We need 200 spindles a year for the pan axis of an outdoor camera head. The spindle stands still and the column turns round it.

Heights are from its seat in the base. Below the seat the base has a 46 bore, 12 deep, and four M5 threads at ±22 square. A hub with a 56 bore turns from 10 upward.

On the spindle sit, in order: a 40 × 62 × 12 bearing at 14 to 26, a spacer, the same bearing at 50 to 62, a worm wheel with a 30 bore at 62 to 96, an encoder ring to 104 and an M30 × 1.5 locknut to 111. The wheel's 6 × 22 key is centred at 78.

A 22 mm slip ring, 28 long, enters from below. Its 44.5 × 2.4 flange has screws at a 17.5 radius, at 90, 210 and 330 degrees. Two 4 mm leads leave at the top.

The column weighs 14 kg and gives 20 N m in braking; the brake holds 25 N m.

Stepped seats round a hollow core make this a turned piece. It is 303 stainless, ground where bearings and wheel sit.

A 76 × 6 flange takes four countersunk M5 screws, and a 45.98 spigot centres it in the base. The spigot is 7 long, which leaves room in the 12 mm bore for the slip ring's flange, held by three M3 threads.

A 46 shoulder at 14 starts the stack, and the locknut clamps it. The 40.01 journal stops at 61.5, half a millimetre inside the upper bearing, so the wheel bears on the bearing and not on the spindle.

The bore is 22.5 up to 43 for the slip ring, then 18 for the leads. That leaves 2.5 mm under the keyway, the tube's thinnest place. Holding 25 N m loads the keyway's side with 25,000 / 15 / 56 = 30 MPa, and the key's side in the wheel, where only 2.5 mm of its height stands, with 25,000 / 15 / 40 = 42 MPa. Bending at the shoulder is 20,000 / 5,650 = 3.5 MPa.

The model, in FreeCAD:

```python
"""Pan spindle. Its seat in the base, from which the brief counts heights, is at z = 579."""

import math
import FreeCAD as App
import Part
from FreeCAD import Vector

SIDES = (-1, 1)
CLEAR = {2.5: 2.9, 3: 3.4, 4: 4.5, 5: 5.5, 6: 6.6, 8: 9}  # clearance holes, ISO 273 medium
TIGHT = 0.02  # what the wheel's seat has under the wheel's 30 bore: a sliding fit
JOURNAL = 0.01  # k5: what a shaft has over its inner rings
KEY_SEAT_W = 5.98
SHAFT_KEY_DEPTH = 3.5
PITCH = {2.5: 0.45, 3: 0.5, 4: 0.7, 5: 0.8, 6: 1, 8: 1.25, 10: 1.5, 12: 1.75}  # ISO 261 coarse
UP, DOWN = Vector(0, 0, 1), Vector(0, 0, -1)


def seats(points, z, way=UP):
    """Places on a face: `way` points out of the material."""
    return [(Vector(x, y, z), way) for x, y in points]


def corners(x, y, cx=0, cy=0):
    return [(cx + i * x, cy + j * y) for i in SIDES for j in SIDES]


def polar(radius, degrees):
    return radius * math.cos(math.radians(degrees)), radius * math.sin(math.radians(degrees))


def holes(places, d, depth):
    return [Part.makeCylinder(d / 2, depth, at, way * -1) for at, way in places]


def tapped(places, m, depth):
    """Blind tapped holes; the core is drilled three pitches deeper."""
    return holes(places, m, depth) + holes(places, round(m - PITCH[m], 1), depth + round(3 * PITCH[m], 1))


def countersunk(places, m, depth):
    """Holes for ISO 10642 screws."""
    heads = [Part.makeCone(1.13 * m, m / 2, 0.63 * m, at, way * -1) for at, way in places]
    return holes(places, CLEAR[m], depth) + heads


def contour(start, steps, lead, inside=False):
    """The (radius, z) points of a turned surface. Each step is (diameter, z where it ends); ends and shoulders get a chamfer `lead`."""
    way, points, z = -1 if inside else 1, [], start
    for k, (d, end) in enumerate(steps):
        for edge, other, along in ((z, k - 1, 1), (end, k + 1, -1)):
            near = 0 <= other < len(steps)
            proud = not near or way * (d - steps[other][0]) > 2 * lead
            points += [(d / 2 - way * lead, edge), (d / 2, edge + along * lead)][::along] if proud else [(d / 2, edge)]
        z = end
    return points


def section_of(start, outside, inside, lead=0.5):
    """The half section of a turned piece, for revolving about z."""
    bore = contour(start, inside, lead, inside=True)
    points = [Vector(r, 0, z) for r, z in contour(start, outside, lead) + bore[::-1]]
    return Part.Face(Part.makePolygon(points + points[:1]))


def keyway(z, length, d=20):
    """The seat of a DIN 6885 key, 6 wide, on the +x side of a shaft."""
    x, r = d / 2, KEY_SEAT_W / 2
    low, high = z - length / 2 + r, z + length / 2 - r
    a, b = Vector(x, -r, low), Vector(x, r, low)
    c, e = Vector(x, r, high), Vector(x, -r, high)
    outline = Part.Wire([
        Part.Arc(a, Vector(x, 0, low - r), b).toShape(),
        Part.LineSegment(b, c).toShape(),
        Part.Arc(c, Vector(x, 0, high + r), e).toShape(),
        Part.LineSegment(e, a).toShape(),
    ])
    return Part.Face(outline).extrude(Vector(-SHAFT_KEY_DEPTH, 0, 0))


WELL_Z = 579
SPINDLE_SCREWS = corners(22, 22)
PAN_BEARING_Z = (593, 629)
SPINDLE = dict(start=572, outside=[(45.98, WELL_Z), (76, 585), (46, PAN_BEARING_Z[0]), (40 + JOURNAL, 640.5), (30 - TIGHT, 680), (27.7, 683), (30, 692)], inside=[(22.5, 622), (18, 692)])
RING_SCREWS = [polar(17.5, a) for a in (90, 210, 330)]  # flange of a 22 mm slip ring
PAN_KEY = (657, 22, 30)

spindle = section_of(**SPINDLE).revolve(Vector(0, 0, 0), Vector(0, 0, 1), 360)
tools = countersunk(seats(SPINDLE_SCREWS, 585), 5, 6)
tools += tapped(seats(RING_SCREWS, SPINDLE["start"], DOWN), 3, 7)
tools.append(keyway(*PAN_KEY))
for tool in tools:
    spindle = spindle.cut(tool)

result = spindle
Part.show(result)
```
